- Closes one end of a dozer blade made of 4.76 mm plate, and ties its face, hollow back beam and foot strip together.
- Sizes are in mm, back and up from the foot of the face. The face's front runs from (0, 0) to (33, 343), its band forward to (−9, 436), and its top flange back to (24, 451).
- The beam's back stands at 70, from 97 to 301 up. A strip 8 thick lies behind the face, from 10 to 50 up.
- All of these end flush against the plate and are welded to it.
- The ground is 20 below the foot. Nothing of this plate may hang lower than the foot, or stand ahead of the face.
- It meets kerbs, stones and salt.
- Two per blade, 400 a year.

One flat plate can shut the beam and hold every edge in its place, so this is a laser-cut profile in S355, 6.35 mm thick. That is a step up from the 4.76 mm skins, because the end is what catches a kerb.

The front edge follows the face up to the fold between band and top flange. There the sheet turns back through an outside radius of 12.3 mm, and a sharp corner on the plate would stand 6.5 mm out from the fold and about 5 mm ahead of it. So this corner is rounded to 14 mm, which still covers the sheet's end. The plate's front then comes within 0.3 mm of the fold's, which is less than the sheet's own folding tolerance. Elsewhere the outline stands proud to give a fillet weld a ledge: 2 mm above the top flange and 5 mm behind the beam.

Below the beam the back edge slopes in to a toe only 10 mm wide at the foot. That still covers the end of the strip, and leaves little steel near the ground. Above the beam the outline slopes from the back edge up to the top flange at 30° from upright, through a radius of 170 mm, so no sharp corner stands out behind. The plate is the same on both faces, so one shape fits both ends.

The part in CadQuery (millimetres):

```python
"""End plate."""

from math import cos, radians, sin, tan
import cadquery as cq

RIB = 6.35
FOOT = (40, 20)
LEAN, BAND_FOLD = 5.5, 30
FACE_H = 345
BAND_H = 102
TOP_W = 36
END_BACK, END_HEEL_Z, END_TOE, END_SLOPE, END_R, END_PROUD = 115, 115, 10, 30, 170, 2
END_FOLD_R = 14  # at the top fold, where the sheet's outside radius is 12.3


def walk(start, *legs):
    """Corners of a line of (length, degrees from upright) legs."""
    points = [start]
    for length, angle in legs:
        points.append((points[-1][0] + length * sin(radians(angle)), points[-1][1] + length * cos(radians(angle))))
    return points


BAND_LEAN = LEAN - BAND_FOLD
BOARD_FRONT = walk(FOOT, (FACE_H, LEAN), (BAND_H + END_PROUD, BAND_LEAN), (TOP_W + END_PROUD, BAND_LEAN + 90))

fold, crest = BOARD_FRONT[-2:]
shoulder = (END_BACK, crest[1] - (END_BACK - crest[0]) / tan(radians(END_SLOPE)))

result = (
    cq.Workplane("XY", origin=(-FOOT[0], -FOOT[1], 0))
    .polyline([*BOARD_FRONT, shoulder, (END_BACK, END_HEEL_Z), (FOOT[0] + END_TOE, FOOT[1])])
    .close()
    .extrude(RIB / 2, both=True)
    .edges("|Z")
    .edges(cq.selectors.NearestToPointSelector((shoulder[0] - FOOT[0], shoulder[1] - FOOT[1], 0)))
    .fillet(END_R)
    .edges("|Z")
    .edges(cq.selectors.NearestToPointSelector((fold[0] - FOOT[0], fold[1] - FOOT[1], 0)))
    .fillet(END_FOLD_R)
)
```
